We need the belly cover of a small indoor rover. It closes the chassis from below and carries the battery. Datum: centre of the chassis's underside, x across, y along, z up.

- Chassis outline: a cross, 118 x 180 with wings 156 x 56. M3 threads open downward at (±53, ±37).
- Battery: 146 (x) x 49 (y), 0.38 kg, underside at z = +2. Foam presses it down from above. Its bay is 146.6 x 49.6.
- Four motors, 20 in diameter, lie along x at y = ±65, from |x| = 4 to 54, and reach down to z = −4.
- Battery leads sag to z = −3 just ahead of and behind the pack.
- The floor is at z = −24, and 12 mm above it must stay free, screw heads included.

Front and rear edges should slide over a carpet's edge. The technician takes the cover off for every battery change. 30 a year.

The motors set the depth. They hang 4 mm below the chassis, so a floor of 2.4 mm with 0.6 mm of air above it makes the cover 7 mm deep. That leaves 17 mm to the ground, or 15 under the screw heads. The sagging leads find room in the same hollow.

Thirty a year suits a filament print in PETG, laid on its outer face. The outline follows the chassis's cross, 1 mm inside it all round, so that a small error never leaves a proud edge. Both ends slope, 8 mm along over 6 mm up, and the inside slopes with them, so they ride over a carpet's edge.

The battery stands on two rests, 12 x 45, at x = ±42. They rise 2 mm above the cover's rim to meet the pack, and stay inside its bay. Four bosses of 9 mm, joined to the side walls, run the full depth, so the screws clamp solid plastic and the thin floor is not bent by them.

The model, in OpenSCAD:

```openscad
// Battery cover. Closes the chassis from below and carries the battery.
//
// Here z = 0 is the cover's outer face, 7 mm below the chassis's underside; CHASSIS_Z and BATTERY_Z are heights above the ground.

$fn = 96;
eps = 0.01;

SIDES = [-1, 1];
WALL = 2.4;
M3_HOLE = 3.4;
BOSS_D = 9; // round a screw hole
CHASSIS_W = 118;
CHASSIS_L = 180;
CHASSIS_Z = 24;
// the wings are the ends of a bay for a 3-cell 5000 mAh pack
WING_W = 156;
WING_L = 56;
COVER_H = 7;
COVER_INSET = 1;
COVER_SLOPE = 8;
COVER_SCREWS = [for (sx = SIDES, sy = SIDES) [sx * 53, sy * 37]];
BATTERY_Z = 26;
BATTERY_REST_X = 42;
BATTERY_REST = [12, 45];
BATTERY_REST_R = 2;

end = CHASSIS_L / 2 - COVER_INSET;

// Circles of one diameter.
module discs(centres, d) {
    for (c = centres) translate(c) circle(d = d);
}

// Extrudes a profile in y and z to both sides of x = 0.
module flank(half_width) {
    rotate([90, 0, 90])
        linear_extrude(2 * half_width, center = true) children();
}

// The chassis's plan.
module cross(inset) {
    square([CHASSIS_W - 2 * inset, CHASSIS_L - 2 * inset], center = true);
    square([WING_W - 2 * inset, WING_L - 2 * inset], center = true);
}

// Bosses, each joined to the side wall beside it.
module wall_bosses(centres) {
    for (c = centres)
        hull() discs([c, c + [sign(c.x) * BOSS_D, 0]], BOSS_D);
}

module shell() {
    intersection() {
        linear_extrude(COVER_H) cross(COVER_INSET);
        flank(WING_W / 2)
            polygon([
                [end - COVER_SLOPE, 0], [end, COVER_H - 1], [end, COVER_H],
                [-end, COVER_H], [-end, COVER_H - 1], [-(end - COVER_SLOPE), 0]
            ]);
    }
}

module room() {
    translate([0, 0, WALL])
        linear_extrude(COVER_H)
            difference() {
                intersection() {
                    cross(COVER_INSET + WALL);
                    square([WING_W, 2 * (end - COVER_SLOPE)], center = true);
                }
                wall_bosses(COVER_SCREWS);
            }

    // its ends slope inside as well
    flank(CHASSIS_W / 2 - COVER_INSET - WALL)
        for (s = SIDES)
            scale([s, 1])
                polygon([
                    [end - COVER_SLOPE - eps, WALL],
                    [end - COVER_SLOPE, WALL],
                    [end - WALL, COVER_H],
                    [end - WALL, COVER_H + eps],
                    [end - COVER_SLOPE - eps, COVER_H + eps]
                ]);
}

module battery_rests() {
    for (s = SIDES)
        translate([s * BATTERY_REST_X, 0, WALL - eps])
            linear_extrude(BATTERY_Z - (CHASSIS_Z - COVER_H) - WALL + eps)
                offset(r = BATTERY_REST_R)
                    square(BATTERY_REST - 2 * BATTERY_REST_R * [1, 1], center = true);
}

module cover() {
    difference() {
        shell();
        room();
        translate([0, 0, -eps])
            linear_extrude(COVER_H + 2 * eps) discs(COVER_SCREWS, M3_HOLE);
    }
    battery_rests();
}

cover();
```
